The electrics cabinet of an indoor vehicle has one air opening in each side wall. The part covers such an opening and lets cooling air through.
- Opening: 232 mm wide, 198 mm high, corners 10 mm. Its centre is the datum.
- Fixing points: four M6 nuts in the wall, at ±135 mm across and ±100 mm up.
- A 120 mm fan stands about 100 mm behind one of the openings, centred on it, with its own finger guard.
- At least 60 m³/h must pass.
- It lies on the outside of the wall and should stand out no more than 10 mm, screw heads included.
- Dry air, some dust, and knocks from passing trolleys.
- 40 a year, the same for both sides.

Flat 2 mm DC01 sheet, cut by laser in one pass with all its holes, needs no bending and no tool. The outline is 302 x 228 mm, so it overlaps the opening by 35 mm at the sides and 15 mm above and below, and reaches past the four nuts.

Air passes through twenty 20 mm holes, four across and five up, at 39 mm pitch. They cover a field of 137 x 176 mm, larger than the fan. Their area is 20 x 314 = 6,280 mm², so 60 m³/h flows at about 2.7 m/s. The 19 mm bridges keep the sheet stiff against knocks.

Holes this size let a finger through, which is acceptable only because the fan has its own guard. With M6 button heads the panel stands out about 5 mm.

The part in CadQuery (millimetres):

```python
"""Vent panel."""

import cadquery as cq

COVER = 2
VENT_SIZE = (302, 228)
VENT_SCREWS = (135, 100)
VENT_HOLE, VENT_PITCH, VENT_COUNT = 20, 39, (4, 5)
CLEAR = {3: 3.4, 4: 4.5, 5: 5.5, 6: 6.6, 8: 9, 10: 11, 12: 13.5, 16: 17.5}


panel = (
    cq.Workplane("YZ")
    .rect(*VENT_SIZE)
    .extrude(COVER)
    .edges("|X")
    .fillet(3)
    .faces(">X")
    .workplane(origin=(0, 0, 0))
    .rarray(VENT_PITCH, VENT_PITCH, *VENT_COUNT)
    .hole(VENT_HOLE)
    .faces(">X")
    .workplane(origin=(0, 0, 0))
    .rect(2 * VENT_SCREWS[0], 2 * VENT_SCREWS[1], forConstruction=True)
    .vertices()
    .hole(CLEAR[6])
)

result = panel
```
